Design the housing of a 30 W vertical motor that stands on an oil pump. It holds the stator and upper bearing and takes away about 17 W of heat. A cutout stops the motor at 100 C.

Heights are from its foot, sideways from the shaft axis:

- End shield under the foot: 74 mm square, with a 65.95 mm spigot 3 mm high. M4 screws come through it on a 60 mm square. Two M3 screws, 36.5 mm out at -60 and 120 degrees, reach 7.2 mm in.
- Stator: steel, 64 mm across, from 19 to 44 mm. Its windings, 56 mm across, stand out 10 mm at each end.
- Bearing 626, 19 mm across, from 57 to 63 mm, pushed up with 25 N. Shaft end: 63 mm.
- Leads: an 8 mm sleeve from the left, 14 mm up.

Room: 46 mm left, 44 mm right, 52 mm behind, 112 mm high. Coolant splashes on it. 4,000 a year.

Stator and bearing must be held on one axis, and the stator's heat has to get out. A380 aluminium conducts well, and 4,000 a year pay for a die. Register, stator bore and bearing seat are machined.

The stator bore is 63.91 mm, so the warmed housing shrinks onto the stator with 0.09 mm. Aluminium grows more than steel: at 100 C the grip loses about 64 x 0.00001 x 80 = 0.05 mm. An M3 set screw from the rear, 31.5 mm up, therefore keeps the stator from turning.

The upper bearing rests against a shoulder at 63 mm, which takes the 25 N. The 3 mm roof above it is closed against splash.

The foot flange is 5 mm thick and threaded M4. That is too thin for the M3 screws, whose holes are 9 mm deep, so they go into lugs on the wall. A notch at the front lets a screwdriver prise the housing off.

The model, in build123d:

```python
"""Motor housing, with its foot at z = 0.

STATOR_Z, SET_SCREW_Z and BEARING_Z count from the underside of the end shield's flange,
SHIELD_T below the foot. LEAD_Z is on a scale that has this underside at PLATE_TOP.
"""

import math
from build123d import *

DRAFT = 1
SLOPE = math.tan(math.radians(DRAFT))
POINT = math.tan(math.radians(31))  # height of a 118 degree drill point for each mm of radius
UP = (Align.CENTER, Align.CENTER, Align.MIN)
SHRINK = 0.09
LEAD_IN = 0.5  # chamfer at the mouth of a seat
PLATE_TOP = 165
LEAD_Z = 182
LEAD_D = 8
MOTOR_SQ, MOTOR_SQ_R, MOTOR_SCREW_PITCH = 74, 8, 60
SHIELD_T, HOUSING_FLANGE = 3, 5
HOUSING_D, HOUSING_H, HOUSING_STEP, HOUSING_WALL = 72, 70, 61, 3
LUG_W, LUG_OUT, LUG_H, LUG_SCOOP, LUG_WAYS, PRISE_X = 10, 39.5, 19, 11, (-60, 120, -120, 60), -18
SHIELD_PCD = 73
SHIELD_TAP = (8, 9)
STATOR_D = 64
STATOR_Z = 22
STATOR_H = 25
SET_SCREW_D = 3
SET_SCREW_Z = STATOR_Z + STATOR_H / 2
HOUSING_REGISTER = 66
SPIGOT_H = 3
BEARING_D = 19
BEARING_W = 6
BEARING_Z = (1, 60)
HUB_D = 25
HUB_HOLE = 15


def turned(*points):
    """A solid of revolution about z from (radius, height) corners."""
    with BuildPart() as solid:
        with BuildSketch(Plane.XZ):
            Polygon(*points, align=None)
        revolve(axis=Axis.Z)
    return solid.part


def radii(profile):
    return [(d / 2, z) for d, z in profile]


def tapped(d, pitch, depth, drill_depth):
    r = (d - pitch) / 2
    return turned((0, 0), (d / 2, 0), (d / 2, -depth), (r, -depth), (r, -drill_depth), (0, -drill_depth - POINT * r))


def drafted(length, width, radius, z, height):
    """A rounded block that narrows by the draft from z over the signed height."""
    with BuildPart() as block:
        with BuildSketch(Plane.XY.offset(z)):
            RectangleRounded(length, width, radius)
        extrude(amount=abs(height), dir=(0, 0, math.copysign(1, height)), taper=DRAFT)
    return block.part


def toward(angle, length):
    return Vector(length, 0, 0).rotate(Axis.Z, angle)


def square(pitch, x=0, y=0):
    return [(x + a * pitch / 2, y + b * pitch / 2) for a in (-1, 1) for b in (-1, 1)]


def motor_flange(z, height):
    return drafted(MOTOR_SQ, MOTOR_SQ, MOTOR_SQ_R, z, height)


SHIELD_SCREWS = [tuple(toward(way, SHIELD_PCD / 2))[:2] for way in LUG_WAYS[:2]]
STATOR_LOW, STATOR_HIGH = STATOR_Z - SHIELD_T, STATOR_Z + STATOR_H - SHIELD_T
HUB_LOW, HUB_HIGH = BEARING_Z[1] - SHIELD_T, BEARING_Z[1] + BEARING_W - SHIELD_T
STATOR_BORE = [(HOUSING_REGISTER, 0), (HOUSING_REGISTER, SPIGOT_H + 1), (STATOR_D + 0.4, SPIGOT_H + 2), (STATOR_D + 0.4, STATOR_LOW - 1),
               (STATOR_D - SHRINK, STATOR_LOW), (STATOR_D - SHRINK, STATOR_HIGH)]


def housing_room():
    wall, roof, seat = STATOR_D / 2 - 1, HOUSING_H - HOUSING_WALL, BEARING_D / 2
    return turned((0, 0), *radii(STATOR_BORE), (wall, STATOR_HIGH), (wall - 0.7, roof - 1.5), (wall - 2.2, roof), (HUB_D / 2 + 1.5, roof), (HUB_D / 2 + 0.5, roof - 1),
                  (HUB_D / 2, HUB_LOW), (seat + LEAD_IN, HUB_LOW), (seat, HUB_LOW + LEAD_IN), (seat, HUB_HIGH), (HUB_HOLE / 2, HUB_HIGH),
                  (HUB_HOLE / 2 - 0.3, roof), (0, roof))


def housing_outside():
    r = HOUSING_D / 2
    step = r - SLOPE * (HOUSING_STEP - HOUSING_FLANGE)
    with BuildPart() as housing:
        add(turned((0, 0), (r + 0.8, 0), (r + 0.8, HOUSING_FLANGE), (r, HOUSING_FLANGE + 0.8), (step, HOUSING_STEP), (step - 0.5, HOUSING_STEP + 0.3),
                   (step - 0.7, HOUSING_H - 2.5), (step - 3.5, HOUSING_H), (0, HOUSING_H)))
        add(motor_flange(0, HOUSING_FLANGE))
        with BuildPart(mode=Mode.PRIVATE) as lug:  # two ribs with a scoop between them
            with Locations((LUG_OUT - 4, 0)):
                add(drafted(8, LUG_W, 1, HOUSING_FLANGE, LUG_H))
            split(bisect_by=Plane((r - 0.5, 0, LUG_H), z_dir=(1, 0, 0.7)), keep=Keep.BOTTOM)
            with Locations((LUG_OUT + 0.2, 0, LUG_SCOOP)):
                Cone(3.3, 3.8, LUG_H, align=UP, mode=Mode.SUBTRACT)
        with Locations(*[Rot(0, 0, way) for way in LUG_WAYS]):
            add(lug.part)
        with Locations((PRISE_X, -MOTOR_SQ / 2)):  # notch to prise the housing off
            add(drafted(8, 4, 1, 0, 2), mode=Mode.SUBTRACT)
    return housing.part


with BuildPart() as housing:
    add(housing_outside())
    add(housing_room(), mode=Mode.SUBTRACT)
    with Locations(*square(MOTOR_SCREW_PITCH)):  # M4
        Cylinder(2, HOUSING_FLANGE, align=UP, mode=Mode.SUBTRACT)
    with Locations(*[Location((x, y, 0), (180, 0, 0)) for x, y in SHIELD_SCREWS]):
        add(tapped(3, 0.5, *SHIELD_TAP), mode=Mode.SUBTRACT)
    with Locations((-HOUSING_D / 2, 0, LEAD_Z - PLATE_TOP - SHIELD_T)):
        Cylinder(LEAD_D / 2, 12, rotation=(0, 90, 0), mode=Mode.SUBTRACT)
    with Locations((0, HOUSING_D / 2, SET_SCREW_Z - SHIELD_T)):
        Cylinder(SET_SCREW_D / 2, 12, rotation=(90, 0, 0), mode=Mode.SUBTRACT)

result = housing.part
```
